In a child's prosthetic hand four gearmotors lie in open-topped pockets, 8.2 and 19.6 mm each side of the middle, and this part shuts them in and carries the control board. Counted from the wrist along the hand and up from its axis, the pockets' deck is at 4.75 mm, the motors' tops at 4.5 mm, and the 10 mm square spool housings in front of them reach from 47.5 to 56.5 mm with their tops at 3.5 mm and a wall at 57.3 mm; the board, 46 mm wide and running from 17 to 61 mm, has its underside at 8.3 mm, and two 2.2 mm tapping screws on the middle line, at 36 and 52 mm, pass through board and part into the deck. The tendons pull the housings down, so the part bears only knocks, the drives' weight with the palm up, and the push of plugs into the board.

The motors must float, while the spool housings must not lift. A flat plate, 2.2 mm thick, therefore rests on the deck 0.25 mm above the motors, and four pads of 6 × 6 mm reach 1.2 mm down, to within 0.05 mm of the housings.

The board sits 1.35 mm above the plate, on a post round each screw and on a rail along each side. The rails lie under the board's side edges, so it doesn't tip when a plug near the side is pressed in. The same two screws hold plate and board.

The plate is 46.4 mm wide and ends 1 mm short of the front wall. It has six windows of 4.5 × 14 mm.

With such light loads ABS will do. It's printed solid, with the board's side down and supports between the posts and rails, in 0.1 mm layers. The pads' small gap depends on their height above the face that rests on the deck, and supports under that face would leave it rough by 0.1 mm or more, twice the gap. This way up the face prints clean, and the pads are twelve layers high. If a pad still keeps the plate off the deck, it's filed until the plate lies flat.

The model, in build123d:

```python
"""Motor clamp."""

from build123d import *

CUT = Mode.SUBTRACT
ADD = Mode.ADD
TAPPING_CLEAR = 2.4
MOTOR_W = 10
MOTOR_PLAY = 0.2
MOTOR_X, MOTOR_Z, MOTOR_YS = 46, -1.5, (19.6, 8.2, -8.2, -19.6)
BEARING_W = 2.5
BEARING_FLANGE_T = 0.6
HOUSING_W = 10
HOUSING_L = 9
SPOOL_GROOVE = 1.6
SPOOL_FLANGE = 0.9
SPOOL_START = 0.9
SPOOL_SHOULDER_L = 0.2
SPOOL_L, SPOOL_HUB = HOUSING_L + 2 * BEARING_FLANGE_T, BEARING_W + SPOOL_SHOULDER_L + SPOOL_FLANGE
TENDON_PLANE = SPOOL_START + SPOOL_HUB + SPOOL_GROOVE / 2
DRIVE_NOSE = SPOOL_START + SPOOL_L + MOTOR_PLAY
KNUCKLE_WALL = MOTOR_X + DRIVE_NOSE
DECK_Z = 4.75
CLAMP_START, CLAMP_T, CLAMP_SCREWS = 24.5, 2.2, [(36, 0), (52, 0)]
BOARD_Z = 8.3


def brick(xs, ys, zs):
    """A box between two values on each axis."""
    return Solid.make_box(*(abs(b - a) for a, b in (xs, ys, zs)), Plane((min(xs), min(ys), min(zs))))


def block(xs, ys, zs, mode=ADD, at=Location()):
    add(at * brick(xs, ys, zs), mode=mode)


def both(size):
    return -size / 2, size / 2


def round_z(d, zs, x=0, y=0, mode=ADD, at=Location()):
    with Locations(at * Pos(x, y, sum(zs) / 2)):
        Cylinder(d / 2, abs(zs[1] - zs[0]), mode=mode)


x0, x1, top = CLAMP_START, KNUCKLE_WALL - 1, DECK_Z + CLAMP_T
half = MOTOR_YS[0] + MOTOR_W / 2 - 1.4
with BuildPart() as clamp:
    with BuildSketch(Plane.XY.offset(DECK_Z)):
        with Locations(((x0 + x1) / 2, 0)):
            RectangleRounded(x1 - x0, 2 * half, 2)
        with Locations(*((x, y) for x in (x0 + 5, x0 + 12, x0 + 19) for y in (11.5, -11.5))):
            RectangleRounded(4.5, 14, 2, mode=CUT)
    extrude(amount=CLAMP_T)
    for y in MOTOR_YS:  # a pad over each spool's housing
        block(both(HOUSING_L - 3), both(HOUSING_W - 4), (MOTOR_Z + HOUSING_W / 2 + 0.05, DECK_Z), at=Pos(MOTOR_X + TENDON_PLANE, y, 0))
    for x, y in CLAMP_SCREWS:
        round_z(5, (top, BOARD_Z), x, y)
        round_z(TAPPING_CLEAR, (0, BOARD_Z), x, y, CUT)
    for side in (1, -1):
        block((x0 + 2, x1 - 2), (side * (half - 1.6), side * half), (top, BOARD_Z))

result = clamp.part
```
